One piece should tie a rover's two sensors together, so that their relative position survives when the roof flexes. It sits inside the cabin, under the roof.

Datum: the lidar's axis at the roof's underside; distances ahead and down.

- Lidar: 0.92 kg, on top of the 3 mm roof, with four M4 threads on a 70 mm circle, on the diagonals. Its lead comes down through a 20 mm hole in the middle.
- Camera: 72 g, its upright back at 113 ahead, with two M3 threads 45 apart, 43.5 down. They take only 3 mm of screw.
- Roof: flat to 93 ahead, then it falls 18 mm over the next 27.

Jolts reach 3 g, so 27 N from the lidar. Dry, up to about 60 °C. Make it for 300 rovers a year.

Both sensors mount on flat faces, so a single folded strip does the job: 2 mm 5052-H32, laser cut, bent twice and anodised.

The strip is 80 wide and lies flat under the roof from 40 behind the lidar's axis to 88 ahead. The lidar's four screws clamp roof and bracket together, 3 + 2 mm, which stiffens the roof just where the 27 N acts. A 20 mm hole passes the lead.

The first bend comes 5 mm before the roof's own, so the bracket's corner stays clear of the roof's radius. The strip then slopes to 113 ahead and 18 down, and turns upright to meet the camera's back.

Two 3.4 mm holes, 45 apart, take the camera. The strip ends 8 mm below their centres. With 2 mm of sheet, an M3 x 5 screw enters the camera by exactly the 3 mm allowed.

The model, in FreeCAD:

```python
"""Sensor bracket. Stiffens the roof under the lidar and hangs the camera behind the window.
The origin lies on the lidar's axis, 200 below the roof's underside; -x points ahead and z up."""

import math
import FreeCAD as App
import Part
from FreeCAD import Vector

CORNERS = [(-1, -1), (-1, 1), (1, -1), (1, 1)]
SIDES = (-1, 1)
CLEAR = {3: 3.4, 4: 4.5, 5: 5.5, 8: 9}
SHEET, BEND_R = 2, 2
CABIN_H = 200
CABIN_BROW_Z = 182
CABIN_TOP_X = 93
LIDAR_SCREW_R = 35
LIDAR_CABLE_HOLE = 20
CAMERA_BACK = -113
CAMERA_Z = 156.5
CAMERA_SCREW_Y = 22.5


def fillet_at(shape, point, radius):
    """Rounds the fold edge that crosses y = 0 at the point (x, z)."""
    middle = Vector(point[0], 0, point[1])
    edges = [e for e in shape.Edges if e.CenterOfMass.distanceToPoint(middle) < 1e-4]
    return shape.makeFillet(radius, edges)


LIDAR_SCREWS = [(a * LIDAR_SCREW_R / math.sqrt(2), b * LIDAR_SCREW_R / math.sqrt(2)) for a, b in CORNERS]

half, kink, knee = 40, (5 - CABIN_TOP_X, CABIN_H), (CAMERA_BACK, CABIN_BROW_Z)
bottom = CAMERA_Z - 8

# Sharp corners of the inner skin
slope = math.atan2(kink[1] - knee[1], kink[0] - knee[0])
inner_kink = (kink[0] + SHEET * math.tan(slope / 2), CABIN_H - SHEET)
inner_knee = (CAMERA_BACK + SHEET, knee[1] - SHEET * math.tan((math.pi / 2 - slope) / 2))

profile = [
    (half, CABIN_H), kink, knee, (CAMERA_BACK, bottom),
    (CAMERA_BACK + SHEET, bottom), inner_knee, inner_kink, (half, CABIN_H - SHEET),
]
points = [Vector(x, -half, z) for x, z in profile]
bracket = Part.Face(Part.makePolygon(points + points[:1])).extrude(Vector(0, 2 * half, 0))

for point in (kink, knee):
    bracket = fillet_at(bracket, point, BEND_R + SHEET)
for point in (inner_kink, inner_knee):
    bracket = fillet_at(bracket, point, BEND_R)

down = Vector(0, 0, -1)
top = CABIN_H + SHEET
holes = [Part.makeCylinder(LIDAR_CABLE_HOLE / 2, 3 * SHEET, Vector(0, 0, top), down)]
for x, y in LIDAR_SCREWS:
    holes.append(Part.makeCylinder(CLEAR[4] / 2, 3 * SHEET, Vector(x, y, top), down))
for s in SIDES:
    start = Vector(CAMERA_BACK - SHEET, s * CAMERA_SCREW_Y, CAMERA_Z)
    holes.append(Part.makeCylinder(CLEAR[3] / 2, 3 * SHEET, start, Vector(1, 0, 0)))
bracket = bracket.cut(holes)

result = bracket
Part.show(result)
```
